Design the axle that carries two track rollers, one on each side of a hanger plate, in the trolley of a crane-hung glass lifter. The plate is 20 mm thick with a reamed 20 mm hole. Each roller has a 20 mm bore and is 25 mm wide; its inner face lies 11 mm from the plate's middle, against a 1 mm shim. The rollers turn on their own bearings, and the axle must keep them from moving outwards. With the load leaning 6°, the worse axle carries 4.7 kN on each roller. Rail webs pass 41 mm from the plate's middle on both sides and must not be touched. The lifter needs 40 axles a year, for indoor use.

Each roller's load acts 23.5 mm from the middle, 13.5 mm outside the plate. That gives 4.7 kN × 13.5 mm = 63 N·m, or 81 MPa in a 20 mm bar. Strength is no problem; fit and wear decide the rest.

I turn the axle from heat-treated 42CrMo4 and grind it to 20 m5, drawn at 20.012 mm. The inner rings then sit without creeping. One diameter runs right through, so the axle can be pushed in from either side.

Circlips hold the rollers. Their grooves are 19 mm in diameter and 1.3 mm wide, and start 36 mm from the middle, at the roller's outer face. Beyond each groove 2.2 mm of steel remains. The axle ends at 39.5 mm, 1.5 mm clear of the web. Chamfers of 0.7 mm lead it into the rings.

The part in CadQuery (millimetres):

```python
"""Roller axle."""

import cadquery as cq

ROLLER_BORE = 20
ROLLER_W = 25
ROLLER_X = 11

CLIP_AT = ROLLER_X + ROLLER_W
CLIP_GROOVE = (19, 1.3)
AXLE_R, AXLE_END, AXLE_LEAD = ROLLER_BORE / 2 + 0.006, CLIP_AT + 3.5, 0.7


def make_roller_axle():
    """Bearing seats 20 m5, grooves for circlips DIN 471"""
    r, floor, flank = AXLE_R, CLIP_GROOVE[0] / 2, CLIP_AT + CLIP_GROOVE[1]
    half = [(r, CLIP_AT), (floor, CLIP_AT), (floor, flank), (r, flank), (r, AXLE_END - AXLE_LEAD), (r - AXLE_LEAD, AXLE_END), (0, AXLE_END)]
    return (
        cq.Workplane("XZ")
        .polyline(half + [(x, -z) for x, z in half[::-1]])
        .close()
        .revolve(360, (0, 0), (0, 1))
    )


result = make_roller_axle()
```
